- Stands between a lift's moving plate and the beams that carry its load. Four share the work, at the corners of a 350 x 566 mm rectangle.
- Below: a 12 mm plate with an 11 mm hole, and an M10 x 30 screw from underneath.
- Above: a beam 50 wide and 30 high, with an M10 x 45 countersunk screw from the top.
- The gap between plate and beam is 87 mm. All four must match, or the beams twist.
- Load: 300 kg, its centre up to 125 mm off in any direction, so up to 1,360 N on one post. Braking at 3 m/s² adds 225 N sideways at the top.
- Dry indoor air. Yearly need: 800.

With a screw coming in at each end, the simplest post is a round bar with two threads. I cut it from 30 mm bright S235 bar to 87 mm, chamfer the ends by 1 mm, tap both M10 and blacken it.

Strength asks for little: 225 x 87 / (π x 30³ / 32) = 7 MPa from braking, and about 2 MPa from the load. The diameter comes from the end faces. Round the plate's 11 mm hole a 30 mm bar leaves a seat 8.5 wide inside its chamfer, which keeps the post upright when the load pushes sideways, and it still fits under the 50 mm beam.

The threads are 22 deep. The lower screw enters 18 and the upper one 15, so neither bottoms. The drilled holes go 4.5 deeper and leave 34 mm solid between them.

CAD program (CadQuery, mm):

```python
"""Deck post."""

import cadquery as cq

PLATE_T = 12
MOVING_Z = 478
POST_D = 30
DECK_TOP = 610
DECK_T = 3
BEAM_H = 30
BEAM_TOP = DECK_TOP - DECK_T
ARM_Z = MOVING_Z + PLATE_T
PITCH = {3: 0.5, 4: 0.7, 5: 0.8, 6: 1, 8: 1.25, 10: 1.5}
CORE = {3: 2.5, 4: 3.3, 5: 4.2, 6: 5, 8: 6.8, 10: 8.5}


def tapped(body, size, depth, face):
    """Blind thread into the middle of that face; the drill goes three pitches deeper."""
    return (
        body.faces(face).workplane(origin=(0, 0, 0))
        .hole(size, depth)
        .faces(face).workplane(origin=(0, 0, 0))
        .hole(CORE[size], depth + 3 * PITCH[size])
    )


d = POST_D
length = BEAM_TOP - BEAM_H - ARM_Z
size = 10
depth = 22
edge = 1

rod = cq.Workplane("XY").circle(d / 2).extrude(length).edges("%CIRCLE").chamfer(edge)
rod = tapped(rod, size, depth, ">Z")
rod = tapped(rod, size, depth, "<Z")

result = rod
```
